Each side of the delivery drone stands on one skid, which joins two legs and carries two soft feet. Measure from the skid's middle.

- The legs stand at ±58 mm. Each ends in a fitting 26 mm long with a 22.3 mm bore, in which the skid is bonded.
- Two M3 screws per fitting, 8 mm either side of the leg's axis, come in from one side, square to the leg, and must keep the skid from turning.
- The feet are soft sleeves, 92 mm long with a 20.5 mm bore. Their outer ends lie at ±275 mm, and they are pushed on after the fittings.

The worst landing is 2 g on the feet at one end of the aircraft, which puts 300 N upward on one foot, at its middle. The ground is wet grass. Mass counts, because this is an aircraft. 120 a year.

A plain round tube suits both the bonded fittings and the push-on feet, and needs only sawing and drilling. I take 6061-T6 aluminium, 22 mm outside with a 1.5 mm wall.

The foot's middle is 229 mm out and the fitting ends at 71 mm, so the bending moment is 300 N × 0.158 m = 47 N m. The tube's section modulus is 464 mm³, which gives about 102 MPa, under half of the alloy's yield.

The 22 mm outside leaves 0.3 mm in the fittings for adhesive and stretches the feet by 1.5 mm, so that they grip. At 546 mm long, the tube ends 2 mm inside each foot, and soft material covers its edge.

Four 3.2 mm holes, at 50 and 66 mm either side of the middle, take the screws' tips. They go through one wall only, and lie near the neutral axis of the landing load.

The part in FreeCAD (millimetres):

```python
"""Skid."""

import FreeCAD as App
import Part
from FreeCAD import Vector

PEG_HOLE = {3: 3.2, 4: 4.2}  # in a tube that a screw's tip pegs
LEG_X = 58
SKID_D = 22
LEG_WALL = 1.5
SKID_L = 546
TEE_SCREWS_X = (-8, 8)


def bored(d, point, way, depth):
    return Part.makeCylinder(d / 2, depth, point, way)


def tube(d, wall, length, point, way):
    outer = Part.makeCylinder(d / 2, length, point, way)
    inner = Part.makeCylinder(d / 2 - wall, length, point, way)
    return outer.cut(inner)


def make_skid():
    skid = tube(SKID_D, LEG_WALL, SKID_L, Vector(-SKID_L / 2, 0, 0), Vector(1, 0, 0))
    for x in [leg + dx for leg in (-LEG_X, LEG_X) for dx in TEE_SCREWS_X]:
        skid = skid.cut(bored(PEG_HOLE[3], Vector(x, 0, 0), Vector(0, -1, 0), SKID_D))
    return skid


result = make_skid()
Part.show(result)
```
